The power receptacle of our servo motor needs a box on top of the housing: sealed to IP67, and a sound earth path from receptacle to frame. The datum is the housing's flat top, under the receptacle's centre; x runs forward.

In the flat are M3 threads at x = −3.5 and 5.5, y = ±10.3 mm, and an M4 earth screw at x = 9 with a ring terminal 8 mm across, fitted after the box. Three leads come up at x = −11, 6 mm apart across the motor, through a rubber bushing. Its rim, 26.4 mm across the motor and 8.4 mm along it, stands 0.3 mm above the flat, and the box holds it down. A gasket, 0.5 mm free and 0.4 mm squeezed, lies between, and another of the same thickness under the receptacle's flange.

The receptacle has a flange 34.9 mm square, M3 screws on a 27 mm square and a 25.4 mm boss; boss and solder cups reach 11 mm below the flange. It must lift 50 mm for soldering, so spare lead has to be stowed beneath it.

Room: x from −22 to 24 mm, height up to 23.6 mm, which keeps the motor within 146 mm with the receptacle on top. The flat runs 19.5 mm to one side and 23.5 mm to the other. Plan for 10,000 a year.

The gasket must be squeezed by a set amount while metal touches metal. So a pad under the floor stands 0.4 mm below the gasket face and bears on bare frame. It stops the squeeze and carries the earth. The four M3 screws pass through this pad, inside the gasket.

It is die-cast in A380; foot, pad and top are milled. The box is 39 mm square, with a step that makes it 41 mm long at the foot, and 23 mm high. Above the 3 mm floor this leaves 20 mm; the solder cups take 10.6 mm of it, and the leads coil in the rest.

One window in the floor lets the leads up, 17 mm wide, and narrows to 9.5 mm in front for the earth terminal and its screw.

The receptacle's threads are blind, 6 mm deep, in corner bosses, so they can't leak. They stay free of paint: the gasket parts the flange from the box, so the four screws, with toothed washers under their heads, carry the earth across. The corners are cored from below to 13.5 mm. That thins the metal there and leaves about 1.5 mm under the threads' drill points.

CAD program (CadQuery, mm):

```python
"""Connector box."""

import math
import cadquery as cq

SIDE = 100
STOCK = 0.5  # left on a cast face that is machined
DRAFT, CORE_DRAFT, ROOT_R = 1, 3, 0.8
CLEAR = {3: 3.4, 4: 4.5, 5: 5.5}
PITCH = {3: 0.5, 4: 0.7, 5: 0.8, 8: 1.25}
GASKET_GAP = 0.4
X_LEAD_SLOT = -87.5
X_BOX, BOX_W, BOX_H, BOX_R, BOX_EDGE_R, BOX_STEP, BOX_STEP_H = -76.5, 39, 23, 1.5, 1, 2, 7.5
BOX_ROOM, BOX_FLOOR, BOX_BOSS_D, BOX_WINDOW, EARTH_WINDOW_W = 31, 3, 6, (17, 5), 9.5
BOX_SCREWS, EARTH_AT = [(x, y) for x in (-3.5, 5.5) for y in (-10.3, 10.3)], 9
BOX_CORE_SQUARE, BOX_CORE_D, BOX_CORE_H = 29.5, 5, 13.5
BOX_PAD = (-6.5, 8.5, 13.3)
BOX_PAD_R = 3
BOX_STOCK = GASKET_GAP + 0.35
POWER_SHELL = (28.6, 34.9, 27, 25.4)  # MS3102E18-10P, 1-1/8-18 UNEF
SHELL_TAP_DEPTH = 6


def lean(height, degrees=CORE_DRAFT):
    return height * math.tan(math.radians(degrees))


def outline(corners, z):
    """A closed wire at z from its corners, (x, y, radius)."""

    def toward(corner, other):
        part = corner[2] / math.dist(corner[:2], other[:2])
        return tuple(a + (b - a) * part for a, b in zip(corner[:2], other[:2]))

    wire = cq.Workplane(origin=(0, 0, z)).moveTo(*toward(corners[0], corners[1]))
    for k in range(1, len(corners) + 1):
        before, corner, after = [corners[(k + i) % len(corners)] for i in (-1, 0, 1)]
        wire = wire.lineTo(*toward(corner, before)).tangentArcPoint(toward(corner, after), relative=False)
    return wire.close()


def drill_point(d, depth):
    """The half section of a blind tapped hole, drawn at its major diameter, with the tap drill's room below."""
    core, floor = (d - PITCH[d]) / 2, depth + 3 * PITCH[d]
    return [(0, 0), (d / 2, 0), (d / 2, -depth), (core, -depth), (core, -floor), (0, -floor - lean(core, 20))]


def tapped_hole(d, depth):
    return cq.Workplane("XZ").polyline(drill_point(d, depth)).close().revolve(360, (0, 0), (0, 1))


def box_window():
    """Lets the motor leads up, and the earth terminal down onto the frame."""
    back, step, front = X_LEAD_SLOT - X_BOX - BOX_WINDOW[1] / 2, X_LEAD_SLOT - X_BOX + BOX_WINDOW[1] / 2, EARTH_AT + EARTH_WINDOW_W / 2
    side = [(back, BOX_WINDOW[0] / 2, 2), (step, BOX_WINDOW[0] / 2, 2), (step, EARTH_WINDOW_W / 2, 1.5), (front, EARTH_WINDOW_W / 2, 4)]
    return outline([(x, -y, r) for x, y, r in side] + side[::-1], BOX_FLOOR)


def box_pad():
    start, end, half = BOX_PAD
    return (
        cq.Workplane(origin=((start + end) / 2, 0, -GASKET_GAP))
        .rect(end - start, 2 * half)
        .extrude(GASKET_GAP)
        .edges("|Z")
        .fillet(BOX_PAD_R)
    )


def box_outline(step=BOX_STEP):
    return cq.Sketch().rect(BOX_W + step, BOX_W).vertices().fillet(BOX_R).reset()


def box_room(top):
    """The room inside, its corners taken up by the bosses for the shell's screws."""
    wall, boss, r, corner_r = BOX_ROOM / 2, POWER_SHELL[2] / 2, BOX_BOSS_D / 2, 2
    end = boss - r - corner_r
    room = cq.Workplane(origin=(0, 0, top)).moveTo(wall, -end)
    for c, s in ((1, 0), (0, 1), (-1, 0), (0, -1)):
        a, b, d, e = [
            (x * c - y * s, x * s + y * c)
            for x, y in ((wall, end), (boss, boss - r), (boss - r, boss), (end, wall))
        ]
        room = (
            room.lineTo(*a)
            .tangentArcPoint(b, relative=False)
            .tangentArcPoint(d, relative=False)
            .tangentArcPoint(e, relative=False)
        )
    return room.close().extrude(BOX_FLOOR - top, taper=2.2).faces("<Z").edges().fillet(ROOT_R)


def cast_connector_box():
    """z = 0 is the gasket's face, 0.4 above the housing's flat top; x runs forward."""
    top = BOX_H + STOCK
    root, step, foot = BOX_W / 2 - BOX_R, BOX_W / 2 + BOX_STEP, -BOX_STOCK
    shoulder = (
        cq.Workplane("XZ")
        .polyline([(root, top), (root, BOX_STEP_H + BOX_STEP), (step, BOX_STEP_H), (step + 0.5, 0), (step + 0.5, top)])
        .close()
        .extrude(BOX_W, both=True)
        .edges(cq.selectors.NearestToPointSelector((step, 0, BOX_STEP_H)))
        .fillet(3)
    )
    stepped = (
        cq.Workplane(origin=(BOX_STEP / 2, 0, foot))
        .placeSketch(box_outline())
        .extrude(BOX_STEP_H + BOX_STEP - foot, taper=DRAFT)
        .cut(shoulder)
    )
    cores = (
        cq.Workplane(origin=(0, 0, foot))
        .rect(BOX_CORE_SQUARE, BOX_CORE_SQUARE, forConstruction=True)
        .vertices()
        .circle(BOX_CORE_D / 2)
        .extrude(BOX_CORE_H - foot, taper=CORE_DRAFT)
        .faces(">Z")
        .edges()
        .fillet(ROOT_R)
    )
    window = box_window().extrude(foot - BOX_FLOOR, taper=CORE_DRAFT)
    return (
        cq.Workplane(origin=(0, 0, foot))
        .placeSketch(box_outline(0))
        .extrude(top - foot, taper=DRAFT)
        .faces(">Z")
        .edges()
        .fillet(BOX_EDGE_R)
        .union(stepped)
        .cut(box_room(top))
        .cut(cores)
        .cut(window)
    )


# The gasket's rebate round the pad
machined = cq.Workplane().rect(SIDE, SIDE).extrude(BOX_H).union(box_pad())
screws = cq.Workplane(origin=(0, 0, -BOX_STOCK)).pushPoints(BOX_SCREWS).circle(CLEAR[3] / 2).extrude(BOX_H)

box = cast_connector_box().intersect(machined).cut(screws)
shell_tap = tapped_hole(3, SHELL_TAP_DEPTH)
for x in (-POWER_SHELL[2] / 2, POWER_SHELL[2] / 2):
    for y in (-POWER_SHELL[2] / 2, POWER_SHELL[2] / 2):
        box = box.cut(shell_tap.translate((x, y, BOX_H)))

result = box
```
